Inside the box beam of a crawler track, this part stops the recoil spring, which pushes along the beam with up to 384 kN, and hands that force to the plates around it. Measured from the spring's axis, the beam's sides stand 196 mm to the left and right, the top plate's underside is 118 mm above, with a slot 240 mm wide in its middle that begins 12.7 mm behind this part's face on the spring's side and runs forward, so that the spring and its seat can stand up through the top, and two bottom strips lie 179.6 mm below, beginning 150 mm out; the 12.7 mm floor butts against the back, its upper face 110 mm below the axis, and long weld seams fill the beam's corners. The spring's seat bears with a 277 mm flange and a 130 mm spigot, a nut 110 mm across its corners sits on the axis behind it, mud gets in, and 60 are needed a year.

The part is a thick plate loaded at its middle, so I flame cut it from 38.1 mm S355 and weld it in. If only the two sides held it, the moment would be 192 kN × (196 − 65) mm = 25 kN m. The section beside the bore has 161.5 × 38.1² / 6 = 39,000 mm³, which gives about 640 MPa. So the plate fills the beam's whole section and is welded to the top and the strips too, with the floor as a strut behind it. The stress with these further supports remains to be checked.

The bore is 136 mm. That leaves 3 mm round the spigot, enough for a flame-cut edge without machining, and 13 mm round the nut's corners. The four corners are clipped by 15 mm to let the long seams pass.

The part in build123d (millimetres):

```python
"""Bulkhead."""

from build123d import *

THICK = 19.05
HEAVY = 25.4
SLAB = 38.1
SHOE_SEAT, RAIL = 52, 64
SHOE_PLATE = 11
GROUSER_HEIGHT = 26
ROLLER_D = 160
COLLAR_TOP = 47
BEAM_TOP = 622
BEAM_HALF = 215
SEAM_CLIP = 15
TENSIONER_Z = 485
BULKHEAD_BORE = 136
GROUND_LINE = SHOE_SEAT + SHOE_PLATE + GROUSER_HEIGHT
ROLLER_Z = GROUND_LINE + RAIL + ROLLER_D / 2
BEAM_BOTTOM = ROLLER_Z + COLLAR_TOP
BOX_HALF, CEILING, SIDE_FOOT = BEAM_HALF - THICK, BEAM_TOP - THICK, BEAM_BOTTOM + HEAVY


def partition(foot, middle):
    """The inside of the box from foot up, about the height middle, with its corners clipped to pass the long seams."""
    with BuildSketch() as sketch:
        with Locations((0, foot - middle)):
            Rectangle(2 * BOX_HALF, CEILING - foot, align=(Align.CENTER, Align.MIN))
        chamfer(sketch.vertices(), SEAM_CLIP)
    return sketch.sketch


with BuildPart() as bulkhead:
    extrude(partition(SIDE_FOOT, TENSIONER_Z), SLAB / 2, both=True)
    Hole(BULKHEAD_BORE / 2)

result = bulkhead.part
```
